This piece holds and insulates a motor's brush gear on its steel end plate. Zero is the plate's inner face; minus is into the motor. Terminals lie on ±y; all features repeat after half a turn.
- Housing bore: 38.4 mm, opening at zero to 40.4; the plate lies on this step.
- Plate: 1.2 thick, with 2.8 holes 17.5 from the axis, at 59° and 131.5° from x; recesses 6.9 wide from y 15.4 outward; air vents 2.3 wide at radius 11, 30° between the centres of their round ends, centred 40° and 130° from x. Its middle, 26 across, is raised: the inner face there lies at +2.
- Terminal: 0.5 thick, outer face at y 17.25, barbs 5.0 wide; its foot, 8 wide, reaches to -10.5. Receptacles push it inward with 67 N.
- A 0.2 leaf, riveted inside the foot, twists it with 20 N mm. Two rivet heads, 2.1 across, stand 0.72 out from the foot's outer face at x 0, -4.6 and -8 deep. Its flank, inner face at x 13.3, y 3 to 10, must stop after 2.2 of inward travel.
- A 10 mm commutator and cooling air pass through the middle; a fan turns beyond -13.2.
- Assembly pins, 2.5 across, pass at radius 11, -5° from x.
- Sparks and heat nearby; 500,000 a year.

Sparks, heat and live metal ask for a flame-retardant insulator that stays stiff: PA6-GF30 V0. One moulding replaces separate insulators, holders and screws.

It is a tray with a 1.5 floor and 1.3 walls, 38.1 across the round sides and 31 across the flats. Prongs at the corners reach to -12 and lead it into the housing. A 17 mm hole passes the commutator and air, with two vents and two pin holes beside it. The vents match the plate's pair at 130°; the pair at 40° opens to the hole through the 2 mm gap under the plate's raised middle.

Each terminal goes through a slot 4.92 wide, so its barbs bite. A pad behind one half of the foot and a backer before the other take the leaf's twist. Their ends are staked over the foot to take the 67 N, which would otherwise rest on the barbs alone.

A post with its face at x 11.05 stops the leaf. Sockets fill the plate's recesses and insulate the terminals there. Of the four pegs in the plate's holes, two have staked heads. The tall features have 0.6° of draft.

The model, in build123d:

```python
"""Brush carrier. Its origin is the middle of the back, which lies on the end plate."""

from math import cos, radians, sin
from build123d import *

PLAY = 0.1
DRAFT = 0.6  # degrees, on mouldings
CAN_D = 42
WALL = 1.8
RIM_D = 40.4
CAN_R, BORE_R = CAN_D / 2, CAN_D / 2 - WALL
PLATE_T = 1.2
PLATE_PLAY = 0.15
REAR_VENT_R, REAR_VENT_W, REAR_VENT_ARC, REAR_VENT_AT, REAR_VENTS = 11, 2.3, 30, 40, 4
REAR_PORT_D, REAR_PORT_AT = 2.6, -5  # pins through these hold the leaves open while the cap goes on
PEG_D, PEG_R, PEG_PLAY = 2.8, 17.5, 0.25
POST_AT = 59
PEG_AT = 131.5
RECESS_W, RECESS_Y = 6.9, 15.4
PLATE_R = (RIM_D - PLATE_PLAY) / 2
TRAY_W, TRAY_FLOOR, TRAY_WALL, TRAY_H, TRAY_HOLE, TRAY_CORNER, TRAY_ROOT = 31, 1.5, 1.3, 8.5, 17, 1, 0.35
SOCKET_H, SOCKET_POCKET = 3, 1
PAD_X, PAD_T, BACKER_X, BACKER_T = (1.5, 4), 2, (-4, -1.5), 2.2  # the terminal leans on these
CATCH_W, CATCH_H = 0.9, 1.1  # their ends, staked over the terminal's foot, take the 67 N of a receptacle being pushed on
STOP_AT, STOP_SIZE = (10.25, 4.9), (1.6, 3)  # catches the leaf after 4.5 of the brush's 6 have worn
PRONG_AT, PRONG_W, PRONG_H = 43, 2, 12
POST_HEAD_D, POST_HEAD_H = 4.2, 0.9
TRAY_PLAY = 0.15
TRAY_R = BORE_R - TRAY_PLAY
TERMINAL_SPAN = 34.5
TERMINAL_T = 0.5
FOOT_L = 9
BARB_W = 5
BARB_GRIP = 0.08
RIVET_HEAD_D = 2.1
RIVET_HEAD_H = 0.72
TERMINAL_Y = TERMINAL_SPAN / 2 - TERMINAL_T
LEAF_T = 0.2
ON_FLOOR = (Align.CENTER, Align.CENTER, Align.MIN)
UNDER_FLOOR = (Align.CENTER, Align.CENTER, Align.MAX)


def polar(r, angle):
    return r * cos(radians(angle)), r * sin(radians(angle))


def profile(corners, plane=Plane.XZ):
    """A sketch through corners (u, v) or (u, v, radius)."""
    with BuildSketch(plane) as sketch:
        Polygon(*[c[:2] for c in corners], align=None)
        for u, v, radius in (c for c in corners if len(c) == 3):
            fillet(sketch.vertices().sort_by_distance((u, v, 0))[0], radius)
    return sketch.sketch


def rear_vents():
    vents = []
    for k in range(REAR_VENTS):
        with BuildSketch() as vent:
            SlotArc(Edge.make_circle(REAR_VENT_R, start_angle=-REAR_VENT_ARC / 2, end_angle=REAR_VENT_ARC / 2), REAR_VENT_W, rotation=REAR_VENT_AT + 360 * k / REAR_VENTS)
        vents.append(vent.sketch)
    return vents


def tray_outline(inset):
    with BuildSketch() as outline:
        Circle(TRAY_R - inset)
        Rectangle(TRAY_W - 2 * inset, CAN_D, mode=Mode.INTERSECT)
        fillet(outline.vertices(), TRAY_CORNER)
    return outline.sketch


def terminal_post(left, right, face, back):
    with BuildSketch() as post:
        with Locations((left, min(face, back))):
            Rectangle(right - left, abs(back - face), align=Align.MIN)
        Circle(TRAY_R - PLAY, mode=Mode.INTERSECT)
    return post.sketch


staked = True

lean, peg = radians(DRAFT), PEG_D - PEG_PLAY
with BuildPart() as half:
    # Pad and backer take the leaf's moment on the terminal, and are staked over its foot
    for (left, right), y, thick, way in ((PAD_X, TERMINAL_Y + TERMINAL_T, PAD_T, 1), (BACKER_X, TERMINAL_Y - LEAF_T, BACKER_T, -1)):
        post, catch = (terminal_post(left, right, y - way * over, y + way * thick) for over in (0, CATCH_W))
        stock = 0 if staked else CATCH_H * catch.area / post.area
        extrude(Plane.XY.offset(-TRAY_FLOOR) * post, FOOT_L + stock, dir=(0, 0, -1), taper=DRAFT)
        if staked:
            extrude(Plane.XY.offset(-TRAY_FLOOR - FOOT_L) * offset(catch, -FOOT_L * lean, mode=Mode.PRIVATE), CATCH_H, dir=(0, 0, -1))
    # The stop catches the leaf
    with BuildSketch(Plane.XY.offset(-TRAY_FLOOR)):
        with Locations(STOP_AT):
            RectangleRounded(*STOP_SIZE, TRAY_ROOT)
    extrude(amount=TRAY_FLOOR - TRAY_H, taper=DRAFT)
    # The socket fills the end plate's recess and rests on the can's step
    with BuildSketch():
        with Locations((0, RECESS_Y + PLAY)):
            Rectangle(RECESS_W - 2 * PLAY, CAN_R, align=(Align.CENTER, Align.MIN))
        Circle(PLATE_R - PLAY, mode=Mode.INTERSECT)
    extrude(amount=SOCKET_H)
    with Locations(polar(PEG_R, PEG_AT), polar(PEG_R, POST_AT)):
        Cylinder(peg / 2, PLATE_T, align=ON_FLOOR)
    with Locations((*polar(PEG_R, POST_AT), PLATE_T)):
        if staked:
            Cone(POST_HEAD_D / 2, PEG_D / 2, POST_HEAD_H, align=ON_FLOOR)
        else:
            head = (POST_HEAD_D ** 2 + POST_HEAD_D * PEG_D + PEG_D ** 2) / 3 * POST_HEAD_H
            Cylinder(peg / 2, head / peg ** 2, align=ON_FLOOR)
with BuildPart() as carrier:
    # Tray, with a prong at each corner that leads it into the can
    Cone(TRAY_R - PRONG_H * lean, TRAY_R, PRONG_H, align=UNDER_FLOOR)
    extrude(profile([(-TRAY_W / 2, 0), (-TRAY_W / 2 + PRONG_H * lean, -PRONG_H), (TRAY_W / 2 - PRONG_H * lean, -PRONG_H), (TRAY_W / 2, 0)]), CAN_R, both=True, mode=Mode.INTERSECT)
    with BuildSketch(Plane.XY.offset(-TRAY_FLOOR)):
        add(tray_outline(TRAY_WALL))
    with BuildSketch(Plane.XY.offset(-PRONG_H)):
        add(tray_outline(TRAY_WALL - (PRONG_H - TRAY_FLOOR) * lean))
    loft(mode=Mode.SUBTRACT)
    fillet(carrier.faces().filter_by(Plane.XY).sort_by(Axis.Z)[-2].edges(), TRAY_ROOT)
    x, y = polar(TRAY_R - TRAY_WALL / 2, PRONG_AT)
    for plane, gap in ((Plane.XZ, x - PRONG_W / 2), (Plane.YZ, y - PRONG_W / 2)):
        slope = (PRONG_H - TRAY_H) * 3 * lean
        extrude(profile([(-gap, -TRAY_H), (-gap - slope, -PRONG_H), (gap + slope, -PRONG_H), (gap, -TRAY_H)], plane), CAN_R, both=True, mode=Mode.SUBTRACT)
    with PolarLocations(0, 2):
        add(half.part)
    # Grooves for the rivets' heads
    with BuildSketch(Plane.XY.offset(-TRAY_FLOOR)):
        with GridLocations(0, TERMINAL_SPAN, 1, 2):
            RectangleRounded(RIVET_HEAD_D + 2 * PLAY, 2 * (RIVET_HEAD_H + PLAY), RIVET_HEAD_H)
    extrude(amount=-TRAY_H, taper=-DRAFT, mode=Mode.SUBTRACT)
    # Ways for the commutator and the air, and for the pins that hold the leaves open
    Cylinder(TRAY_HOLE / 2, TRAY_FLOOR, align=UNDER_FLOOR, mode=Mode.SUBTRACT)
    with PolarLocations(REAR_VENT_R, 2, REAR_PORT_AT):
        Cylinder(REAR_PORT_D / 2, TRAY_FLOOR, align=UNDER_FLOOR, mode=Mode.SUBTRACT)
    for vent in rear_vents()[1::2]:
        extrude(vent, TRAY_FLOOR, dir=(0, 0, -1), mode=Mode.SUBTRACT)
    with GridLocations(0, TERMINAL_SPAN - TERMINAL_T, 1, 2):
        Box(BARB_W - BARB_GRIP, TERMINAL_T + PLAY, TRAY_FLOOR, align=UNDER_FLOOR, mode=Mode.SUBTRACT)
        Box(BARB_W - BARB_GRIP, SOCKET_POCKET, SOCKET_H, align=ON_FLOOR, mode=Mode.SUBTRACT)

result = carrier.part
```
